Two aluminium covers on a vacuum pump face each other 116.2 mm apart, and a flexible tube carries air between them. The tube is 70 mm long, with an 11.5 mm bore, and lies midway. We need the rigid stub that joins each cover to it. The cover offers a reamed hole of 11.00 mm, 13 mm deep, with a flat 14 mm wide round its mouth. The joint must hold 90 kPa of suction without sealant or grease, warm or cold, and pass about 40 L/min. That makes 12,000 stubs a year.

With no sealant allowed, the cover end is a press fit: a spigot 11.04 mm across and 6 mm long in the 11.00 mm hole. I make it of 6061-T6 because it expands like the aluminium cover and keeps its grip when warm. It is turned from bar, with a chamfer to start it and a 12 mm body whose shoulder stops on the flat.

The body stands out 35 mm, which puts its end 23.1 mm from the middle and 11.9 mm inside the tube. Over the last 4 mm it swells to a 12.5 mm barb that stretches the tube's bore by 9%, and the tube closes on the 12 mm body behind it.

The 8 mm bore carries 40 L/min at 13 m/s and leaves a 1.5 mm wall under the press fit.

The part in CadQuery (millimetres):

```python
"""Link pipe."""

import cadquery as cq

PIPE_FIT = 11.04
PIPE_SPIGOT = 6
PIPE_D, PIPE_BORE, PIPE_L = 12, 8, 35
BARB_D, BARB_L = 12.5, 4  # inside the tubes

r, fit = PIPE_D / 2, PIPE_FIT / 2

# section of (radius, z) points, revolved about Z
pipe = (
    cq.Workplane("XZ")
    .polyline([
        (PIPE_BORE / 2, -PIPE_SPIGOT),
        (fit - 0.3, -PIPE_SPIGOT),
        (fit, 0.8 - PIPE_SPIGOT),
        (fit, 0),
        (r, 0),
        (r, PIPE_L - BARB_L),
        (BARB_D / 2, PIPE_L - BARB_L),
        (r - 0.5, PIPE_L),
        (PIPE_BORE / 2, PIPE_L),
    ])
    .close()
    .revolve(360, (0, 0, 0), (0, 1, 0))
)

result = pipe
```
